Please design the downstream housing half of a sterile single-use syringe filter, 5 million a year. Datum: the end face of the inlet half's lip, Ø30.8 to 32.8, where this piece stops. Upstream of it, that half (clear ABS) has a relief 0.3 mm deep inside Ø30.8, then a Ø28.4 bore down to a clamp ring at 2.22 mm. On the ring lie a 0.38 mm glass mat, to be crushed by 0.18 mm, then a 0.12 mm membrane, both Ø28 and open over Ø25. Seal the membrane to this piece, drain it, and let it span 1.3 mm at most.

Water at 4.5 bar puts 285 N on the joint. The exit is a male Luer lock: 6% cone, tip Ø3.925 to 4.027, 2.1 mm or more past the collar; thread Ø8.0 root, Ø7.0 crests, two right-hand starts, 5 mm lead. Our unscrewing cores reach a pitch of 0.3 diameters. Users must tell the pore size at a glance.

Blue-tinted transparent ABS, injection moulded, fuses to the other half in an ultrasonic weld and shows the pore size.

A shoulder lands on the lip. The land for the discs lies 2.22 − (0.50 − 0.18) = 1.90 mm upstream of it, which gives the crush. The Ø28.8 spigot is 0.2 mm tight a side, with a nose from Ø28.1 that centres it. It fuses over 1.4 mm: 285 / (π × 28.4 × 1.4) = 2.3 MPa.

A bead 0.6 mm wide at Ø26.8 takes the membrane's heat seal. Inside it, 13 ring grooves 0.5 mm wide drain into eight channels 0.8 mm wide. Four cross under the bore, where the widest span is 1.13 mm. The face thickens from 1.7 to 2.9 mm toward the collar to bear the pressure.

The tip is Ø3.96 and stands 2.2 mm proud. The thread's pitch is 2.5 mm, for the standard's lead of 5. The present unscrewing cores reach only 0.3 × 8 = 2.4 mm, whose lead of 4.8 mm would miss that by 0.2, so the mould needs a core built for a pitch of 2.5 mm, 0.31 diameters. A ridge 0.3 mm wide keeps the groove 2.2 mm wide at the crests.

The model, in build123d:

```python
"""Outlet half. z runs downstream; the brief's datum, the end face of the inlet half's lip, is at z = SKIRT_Z."""

from math import radians, tan
from build123d import *

DRAFT = tan(radians(1))
FINE_DRAFT = tan(radians(0.6))
EDGE_R, ROOT_R = 0.2, 0.3
DISC_D, OPEN_D = 28, 25
POCKET_D = DISC_D + 0.4
LAND_Z = 2.2
SEAL_D, SEAL_W, SEAL_H = 26.8, 0.6, 0.05  # a bead on the land, which melts into the membrane's pores
TAPER = 0.06
FLANK = tan(radians(25))
TIP_D, TIP_PROUD, TIP_R = 3.96, 2.2, 0.3
BORE_D = 2.2
THREAD_D, STARTS = 8, 2  # right hand
PITCH = 2.5  # the standard's; at 0.31 d it needs an unscrewing core built for it, as the present ones form 0.3 d at most
LEAD = PITCH * STARTS
RIDGE_H, RIDGE_W = 0.5, 0.3
FIRST_THREAD = 2.7  # from the tip to the middle of the first turn, so that its bearing flank lies within 3.2
SKIRT_Z = 4.1
FLANGE_D, FLANGE_T, FLANGE_Z, FLANGE_LEAN = 33, 1.2, 5.8, 0.1
RECESS_D, STEP_W, STEP_Z = 28.4, 0.4, 5
FACE_D, FACE_Z, FACE_TOP, FACE_BLEND = 26.6, 3.9, 5.1, 0.6  # the conical face, from its edge up to the collar
COLLAR_D = 9.9
COLLAR_Z = 11.6
COLLAR_FLOOR = 4.5
TIP_Z = COLLAR_Z + TIP_PROUD
RINGS, RING_PITCH, RING_W = 13, 0.8, 0.5
RING_DEPTH = 0.3
CHANNELS, CHANNEL_W = 8, 0.8
CHANNEL_DEEP, CHANNEL_SHALLOW = 1, 0.4  # under the collar and at the edge
BORE_Z = LAND_Z + CHANNEL_DEEP  # the bore ends on a cross of channels that bears the membrane
WELD_TIGHT = 0.4  # on the diameter, twice what the two mouldings scatter
SPIGOT_D = POCKET_D + WELD_TIGHT
NOSE_D, NOSE_L = POCKET_D - 0.3, 0.5  # the spigot's conical end centres it in the pocket
SHOULDER_D = 31.6
ON_BASE = (Align.CENTER, Align.MIN)


def corner(section, r, z):
    """The corner of a half section nearest to radius r and height z."""
    return section.vertices().sort_by_distance((r, z, 0))[0]


def make_thread():
    """One start of the collar's trapezoidal thread, from under the collar's floor to just below its rim."""
    crest, root = THREAD_D / 2 - RIDGE_H, THREAD_D / 2 + RIDGE_H / 4
    foot = RIDGE_W / 2 + (root - crest) * FLANK
    start, end = COLLAR_FLOOR - 2 * RIDGE_W, TIP_Z - FIRST_THREAD
    with BuildPart() as thread:
        with BuildLine() as path:
            Helix(LEAD, end - start, crest, center=(0, 0, start))
        with BuildSketch(Plane.XZ):
            with Locations((0, start)):
                Polygon((crest, -RIDGE_W / 2), (root, -foot), (root, foot), (crest, RIDGE_W / 2), align=None)
        sweep(path=path.line, is_frenet=True)
    return thread.part


def make_channel(start):
    """A drain channel from radius start out past the last ring groove; it deepens toward the collar."""
    roof = Plane((COLLAR_D / 2, 0, BORE_Z), z_dir=(CHANNEL_DEEP - CHANNEL_SHALLOW, 0, (OPEN_D - COLLAR_D) / 2))
    with BuildPart() as channel:
        with BuildSketch(Plane.YZ.offset(start)):
            with Locations((0, LAND_Z)):
                Trapezoid(CHANNEL_W, CHANNEL_DEEP, 85, align=ON_BASE)
        extrude(amount=OPEN_D / 2 - start)
        split(bisect_by=roof, keep=Keep.BOTTOM)
    return channel.part


def make_outlet_body():
    """The outlet half, with the collar's bore plain at the thread's major diameter."""
    flange, spigot, recess, face = FLANGE_D / 2, SPIGOT_D / 2, RECESS_D / 2, FACE_D / 2
    collar, tip, bore, shoulder = COLLAR_D / 2, TIP_D / 2, BORE_D / 2, SHOULDER_D / 2
    under, step = FLANGE_Z - FLANGE_T, recess - FLANGE_LEAN
    rings = [OPEN_D / 2 - RING_W - k * RING_PITCH for k in range(RINGS)]
    with BuildPart() as outlet:
        with BuildSketch(Plane.XZ) as section:
            Polygon((0, LAND_Z), (NOSE_D / 2, LAND_Z), (spigot, LAND_Z + NOSE_L),  # land and nose
                    (spigot + (SKIRT_Z - LAND_Z - NOSE_L) * FINE_DRAFT, SKIRT_Z),  # spigot
                    (shoulder, SKIRT_Z), (shoulder + (under - SKIRT_Z) * DRAFT, under),  # shoulder
                    (flange - FLANGE_LEAN, under), (flange, FLANGE_Z), (recess, FLANGE_Z),  # flange
                    (step, STEP_Z), (step - STEP_W, STEP_Z), (face, FACE_Z),  # stepped recess
                    (collar + (COLLAR_Z - FACE_TOP) * FINE_DRAFT, FACE_TOP), (collar, COLLAR_Z),  # collar
                    (THREAD_D / 2, COLLAR_Z), (THREAD_D / 2, COLLAR_FLOOR),
                    (tip + (TIP_Z - COLLAR_FLOOR) * TAPER / 2, COLLAR_FLOOR), (tip, TIP_Z),  # cone
                    (bore, TIP_Z), (bore - (TIP_Z - BORE_Z) * FINE_DRAFT, BORE_Z), (0, BORE_Z), align=None)  # bore
            fillet([corner(section, collar, FACE_TOP), corner(section, face, FACE_Z)], FACE_BLEND)
            fillet(corner(section, tip, TIP_Z), TIP_R)
            fillet([corner(section, tip, COLLAR_FLOOR), corner(section, spigot, SKIRT_Z),
                    corner(section, step, STEP_Z)], ROOT_R)
            fillet([corner(section, collar, COLLAR_Z), corner(section, recess, FLANGE_Z),
                    corner(section, shoulder, under)], EDGE_R)
            with Locations((SEAL_D / 2, LAND_Z)):
                Trapezoid(SEAL_W, SEAL_H, 30, rotation=180, align=ON_BASE)
            # Ring grooves; the ribs between them carry the membrane
            with Locations(*[(r, LAND_Z) for r in rings]):
                Trapezoid(RING_W, RING_DEPTH, 70, align=ON_BASE, mode=Mode.SUBTRACT)
        revolve(axis=Axis.Z)
        # Every second channel runs on under the bore; the others end at the innermost ring
        for k, start in enumerate((0, rings[-1] - RING_W)):
            with PolarLocations(0, CHANNELS // 2, (k + 0.5) * 360 / CHANNELS):
                add(make_channel(start), mode=Mode.SUBTRACT)
    return outlet.part


with BuildPart() as outlet:
    add(make_outlet_body())
    with PolarLocations(0, STARTS):
        add(make_thread())

result = outlet.part
```
